Under the steel tooth ring of a spinning weapon, a guard must cover the rollers that carry it and give the safety lock something to hold. Take the ring's axis and the guard's upper face as datum. A spacer of 96 mm bore radius lies on that face, and the steel above it has a radius of 101.3 mm. Ten M2 x 12 cap screws, heads 3.8 mm wide and 2 mm high, come from below at radius 97.9, at 60, 86, 112, 138 and 164° and opposite. Above the face they pass 8.3 mm of other layers, then need 2.5 mm of thread. Fixed towers reach a radius of 95.5 mm, and the fixed rim below, of 98.7 mm radius, has its top at -6.2 mm. The lock is a radial 3 mm pin at 152°, its axis at -4.5 mm, which holds 1.8 N m. The weapon turns at up to 3,530 rpm. Two guards a year.

A thin round guard that must run true at 3,530 rpm is a turned part. It is 7075-T6, because it carries no roller and steel would only add mass.

The web is 1.2 mm thick, which is what the 12 mm screws leave after 8.3 mm of layers and 2.5 mm of thread. Its bore radius is 96 mm, 0.5 mm clear of the towers. Plain 2.2 mm holes pass the screws.

A lip hangs from the web's outer edge to -5.8 mm, 0.4 mm above the fixed rim. Its inside radius of 99.9 mm just clears the screw heads, which reach 99.8 mm, and leaves a 1.4 mm wall out to 101.3 mm, flush with the steel.

The lock passes through a notch milled in this lip, 3.4 mm wide and 3 mm deep from the lower edge. The load there is small: 1.8 N m at about 0.1 m is 18 N. The two outer edges and the lip's lower inside edge have 0.3 mm chamfers.

The model, in FreeCAD:

```python
"""Lower band."""

import math
import FreeCAD as App
import Part
from FreeCAD import Vector


def polar(r, angle):
    return r * math.cos(math.radians(angle)), r * math.sin(math.radians(angle))


LEAD_IN = 0.3
M2_HOLE = 2.2
RING_POSE = -54
RING_R = 101.3
BAND_H = 5.8
BAND_BORE_R = 96
LOWER_WEB_T = 1.2
LOWER_LIP_R = 99.9
RING_HOLE_R = 97.9
RING_SCREWS = [polar(RING_HOLE_R, angle + half) for angle in (60, 86, 112, 138, 164) for half in (0, 180)]  # M2, from below
LOCK_ANGLE = 98
LOCK_NOTCH_W = 3.4
LOCK_NOTCH_DEEP = 3


def section(points):
    """The half section (radius, z) of a turned piece."""
    corners = [Vector(r, 0, z) for r, z in points]
    return Part.Face(Part.makePolygon(corners + corners[:1]))


def band_profile(lip_r, web_t, side):
    """The half section of a band, whose lip points up (1) or down (-1) from the spacer's side."""
    return [(r, side * z) for r, z in [(RING_R - LEAD_IN, 0), (RING_R, LEAD_IN), (RING_R, BAND_H - LEAD_IN), (RING_R - LEAD_IN, BAND_H), (lip_r + LEAD_IN, BAND_H),
                                       (lip_r, BAND_H - LEAD_IN), (lip_r, web_t), (BAND_BORE_R, web_t), (BAND_BORE_R, 0)]]


band = section(band_profile(LOWER_LIP_R, LOWER_WEB_T, -1)).revolve(Vector(0, 0, 0), Vector(0, 0, 1), 360)
holes = [Part.makeCylinder(M2_HOLE / 2, 2 * BAND_H, Vector(x, y, -BAND_H)) for x, y in RING_SCREWS]

# the weapon lock's notch
notch = Part.makeBox(2 * (RING_R - BAND_BORE_R), LOCK_NOTCH_W, BAND_H,
                     Vector(BAND_BORE_R, -LOCK_NOTCH_W / 2, LOCK_NOTCH_DEEP - 2 * BAND_H))
notch.rotate(Vector(0, 0, 0), Vector(0, 0, 1), LOCK_ANGLE - RING_POSE)

result = band.cut(holes + [notch])
Part.show(result)
```
